- Purpose: hold one half of a 30 mm side-release buckle at the back of a belt, where a shoulder harness clips on and helps to carry a wearable seat.
- Buckle half: an end bar 3.6 mm wide and about 4 mm high, behind a slot 31 mm long and 3.8 mm wide. It must be able to swing up against the belt or hang out.
- Place: on a 30 mm wide hanger strap that is itself sewn upright on the belt; the buckle's bar lies 61 mm above the belt's lower edge.
- Load: the whole device, 3.9 kg, on one side: 38 N.
- Sweat, dust and daily clipping.
- Quantity: 3,000 a year.

A buckle that swings needs a loop, and 38 N is little for webbing, so the simplest form will do: a doubled tab. A strip about 71 mm long, 30 mm wide and 1.2 mm thick goes through the slot, round the bar and back on itself.

The eye is 6 mm wide inside, so the bar can turn in it. Behind the eye both layers lie together for 20 mm; one seam through them, the hanger strap and the belt fastens everything at once. The width is that of the hanger strap below, so no edge stands out to catch.

The strip is cut from the roll by a hot laser, which melts the ends so they do not fray in so short a seam.

The model, in build123d:

```python
"""Vest strap."""

import math
from build123d import *

WEBBING_T = 1.2
HANGER_W = 30
STITCH = 0.05
HOOK_T = 1.5
SEAM = (1.6, 0.2)
EYE_R = 3.6
VEST_V = 61
VEST_LAP = 20
HANGER_Y = 47
BELT_T = 2
SIDES = (-1, 1)
PELVIS, PELVIS_YAW, BELT_AT, BELT_TILT = (180, 53), 9, (-197, 678), 25


def tan(degrees):
    return math.tan(math.radians(degrees))


def sin(degrees):
    return math.sin(math.radians(degrees))


def cos(degrees):
    return math.cos(math.radians(degrees))


def blend(rows, s, column):
    """A column of a table at s, eased from row to row."""
    for a, b in zip(rows, rows[1:]):
        if s <= b[0]:
            t = max(s - a[0], 0) / (b[0] - a[0])
            return a[column] + (b[column] - a[column]) * t * t * (3 - 2 * t)
    return rows[-1][column]


class Strap:
    """A length of textile as it is worn: runs and bends of its middle layer. A skewed bend also turns it aside, though it is cut straight.
    It starts at its own origin, along x with z square to it; place says where that lies, and at where it has got to."""

    def __init__(self, place, width, thick, edges=None, seams=()):
        self.place, self.width, self.thick, self.edges, self.seams = place, width, thick, edges, seams
        self.steps, self.end, self.length = [], Location(), 0

    @property
    def at(self):
        return self.place * self.end

    @staticmethod
    def move(angle, size, skew, share=1.0):
        if not angle:
            return Pos(X=size * share)
        r, drift = math.copysign(size, angle), size * math.radians(abs(angle)) * share * tan(skew)
        return Rot(Z=-skew) * Pos(0, drift, r) * Rot(Y=-angle * share) * Pos(Z=-r) * Rot(Z=skew)

    def along(self, index, share=0.0):
        """The place part way along one of its steps."""
        *shape, frame = self.steps[index][:4]
        return self.place * frame * self.move(*shape, share)

    def bend(self, angle, radius, skew=0):
        length = radius * math.radians(abs(angle)) / cos(skew) if angle else radius
        self.steps.append((angle, radius, skew, self.end, self.length, length))
        self.end, self.length = self.end * self.move(angle, radius, skew), self.length + length
        return self

    def run(self, length):
        return self.bend(0, length) if length > 0.01 else self

    def follow(self, plan, outside=0.0):
        """Runs and bends, so far outside their line."""
        for item in plan:
            self.bend(item[0], item[1] + outside, *item[2:]) if isinstance(item, tuple) else self.run(item)
        return self

    def through(self, points, radii):
        """On through points in its plane of bending; it heads for the first already, and rounds the corners."""
        for corner, following, radius in zip(points, points[1:], radii):
            way = (self.at.inverse() * Pos(following)).position - (self.at.inverse() * Pos(corner)).position
            angle = math.degrees(math.atan2(way.Z, way.X))
            self.run((corner - self.at.position).length - radius * tan(abs(angle) / 2)).bend(angle, radius)
        return self.run((points[-1] - self.at.position).length)

    def reversed(self):
        """The same strap from its other end."""
        strap = Strap(self.at * Rot(Z=180), self.width, self.thick, seams=self.seams)
        for step in self.steps[::-1]:
            strap.bend(*step[:3])
        return strap

    def back_along(self, place, steps, offset, length):
        """It lies face to face on steps that came the other way, offset along their z."""
        goal = self.length + length
        for angle, radius, skew, frame, _, _ in (step for step in steps[::-1] if step[0]):
            x, y, _ = (self.at.inverse() * place * frame * self.move(angle, radius, skew)).position
            self.run(min(x + y * tan(skew), goal - self.length))
            radius -= offset * math.copysign(1, angle)
            room = math.degrees((goal - self.length) * cos(skew) / radius)
            if room > 0.1:
                self.bend(-math.copysign(min(abs(angle), room), angle), radius, -skew)
        return self.run(goal - self.length)

    def eye(self, side, lap, radius=EYE_R, back=45, long=0, gap=STITCH):
        """It turns round a bar that lies radius above (1) or below (-1) it, and laps back on itself."""
        steps, small, layer = list(self.steps), 2 * self.thick, self.thick + gap
        slope = (radius * (1 + cos(back)) - small * (1 - cos(back)) - layer) / sin(back)
        self.follow([(side * 180, radius), long, (side * back, radius)] if long else [(side * (180 + back), radius)])
        return self.run(slope).bend(-side * back, small).back_along(self.place, steps, side * layer, lap)

    def hook_tape(self, side, length):
        """Sewn on one face of its end."""
        offset = side * ((self.thick + HOOK_T) / 2 + STITCH)
        return Strap(self.at * Pos(Z=offset) * Rot(Y=180), self.width, HOOK_T).back_along(self.place, self.steps, offset, length)

    def span(self, s):
        return (blend(self.edges, s, 1), blend(self.edges, s, 2)) if self.edges else (-self.width / 2, self.width / 2)

    def sections(self, index):
        """They lie along the line of a bend; seams and woven ribs are furrows in the outer face."""
        angle, size, skew, frame, start, length = self.steps[index]
        count = max(2, 2 * math.ceil(abs(angle) / 20), math.ceil(length / 5) if self.edges else 0) if angle or self.edges else 1
        skews = [0] + [step[2] for step in self.steps] + [0]
        for k in range(count + 1):
            (low, high), face = self.span(start + length * k / count), -self.thick / 2
            slant = tan(skew if angle else skews[index + 2 * (k == count)])
            furrows = [(low + y + j * SEAM[0] / 2, face + SEAM[1] * (j == 0)) for y in self.seams for j in (-1, 0, 1)]
            corners = [(low, face), *furrows, (high, face), (high, -face), (low, -face)]
            yield frame * self.move(angle, size, skew, k / count) * Wire.make_polygon([(y * slant, y, z) for y, z in corners])

    def part(self):
        skin, ends = [], []
        for index, (angle, size, skew, frame, _, _) in enumerate(self.steps):
            wires = list(self.sections(index))
            if angle and not skew and not self.edges:
                solid = Solid.revolve(Face(wires[0]), abs(angle), Axis((0, 0, math.copysign(size, angle)), (0, -angle, 0)).located(frame))
            else:
                solid = Solid.make_loft(wires, ruled=len(wires) == 2)
            ends += [Face(wires[0]), Face(wires[-1])]
            skin += [face for face in solid.faces() if all((face.center() - end.center()).length > 0.01 for end in ends[-2:])]
        with BuildPart() as strap:
            add(Solid(Shell(skin + [ends[0], ends[-1]])), clean=False)
        return strap.part


def frame_at(origin, along, normal):
    return Location(Plane(origin, along, normal))


def pelvis():
    return Pos(*PELVIS) * Rot(Z=PELVIS_YAW)


def belt_frame():
    """The lower edge of the belt, in the middle of the back; x forward."""
    return pelvis() * Pos(BELT_AT[0], 0, BELT_AT[1]) * Rot(Y=-BELT_TILT)


def on_back(k, v, out=0.0):
    """On the belt under the right or left hanger: x down, z outward."""
    return belt_frame() * frame_at((-BELT_T / 2 - out, SIDES[k] * HANGER_Y, v), (0, 0, -1), (-1, 0, 0))


def vest_strap(k):
    """A doubled tab, sewn on hanger and belt, holds half a buckle for the shoulder harness."""
    strap = Strap(on_back(k, VEST_V, 1.5 * WEBBING_T + STITCH), HANGER_W, WEBBING_T).run(VEST_LAP + 2.4 * EYE_R)
    return strap.reversed().eye(1, VEST_LAP)


result = vest_strap(1).part()
```
